- Job: first gear on the small servo motors in a robot's wrist, and on one intermediate shaft. One design must serve all four places.
- Shafts: 8 mm across, with a shoulder. The seat is 10 mm long from that shoulder. Key 2 mm wide, top 4.8 mm from the axis.
- Mating wheels: module 1, 20°, 10 mm face, level with the seat. 27 teeth at 22 mm centres, or 39 teeth at 28 mm.
- It must pass a hole 22 mm across with its motor, and one 19.5 mm across with the intermediate shaft.
- Worst load: 5.2 Nm at peak, on the intermediate shaft.
- Up to 6,400 rpm, both ways, lubricated.
- 20,000 a year.

Both centre distances give the same answer: 2 x 22 - 27 = 17 and 2 x 28 - 39 = 17 teeth. That is also about the fewest that a standard 20° hob cuts without undercut. The outside is 19 mm and clears both holes, the 19.5 mm one by 0.25 mm all round.

The peak force is 5.2 / 0.0085 = 610 N on a 10 mm face. Bending is about 200 MPa, but the contact pressure comes to some 1,150 MPa, and soft steel would pit. Hence 16MnCr5, case-hardened after turning, broaching and hobbing; then the bore is ground.

The pinion is a plain disc without a hub, since its teeth fill the whole seat. The keyway reaches 5 mm from the axis, and 5.1 mm at its corners. Tooth roots lie almost straight above these, at 7.25, which leaves about 2.1 mm of steel. The bore is 8.04 mm, a sliding fit with a thin gap for retaining compound.

The model, in CadQuery:

```python
"""Small pinion. z = 0 is the motor's mounting face; the shaft's shoulder is at z = -16, and the seat runs from there to z = -26."""

import math
import cadquery as cq

LEAD = 0.3  # chamfer of the gear's blank
SLIP = 0.04

# A spur gear of 20 degrees pressure angle; key: width of the keyway and its reach from the axis.
module, teeth = 1, 17
z0, z1 = -26, -16
bore = 8 + SLIP
key = (2, 5)
backlash = 0.08 * module

pitch, angle = module * teeth / 2, math.radians(20)
base, root, tip = pitch * math.cos(angle), pitch - 1.25 * module, pitch + 1.2 * module
low = max(base, root + 0.2 * module)


def flank(r, way):
    roll = math.acos(min(base / r, 1))
    half = (math.pi * module / 2 + backlash) / (2 * pitch) + math.tan(roll) - roll - math.tan(angle) + angle
    return r * math.cos(half), way * r * math.sin(half)


blank = (
    cq.Workplane("XY", origin=(0, 0, z0))
    .circle(module * (teeth + 2) / 2)
    .circle(bore / 2)
    .extrude(z1 - z0)
    .edges("%CIRCLE")
    .chamfer(LEAD)
)

gap = (
    cq.Workplane("XY", origin=(0, 0, z0))
    .moveTo(*flank(root, -1))
    .lineTo(*flank(low, -1))
    .threePointArc(flank(pitch, -1), flank(tip, -1))
    .lineTo(*flank(tip, 1))
    .threePointArc(flank(pitch, 1), flank(low, 1))
    .lineTo(*flank(root, 1))
    .close()
    .extrude(z1 - z0)
)

result = blank
for k in range(teeth):
    result = result.cut(gap.rotate((0, 0, 0), (0, 0, 1), (k + 0.5) * 360 / teeth))

keyway = cq.Workplane("XY", origin=(0, 0, z0)).box(key[1], key[0], z1 - z0, centered=(False, True, False))
result = result.cut(keyway)
```
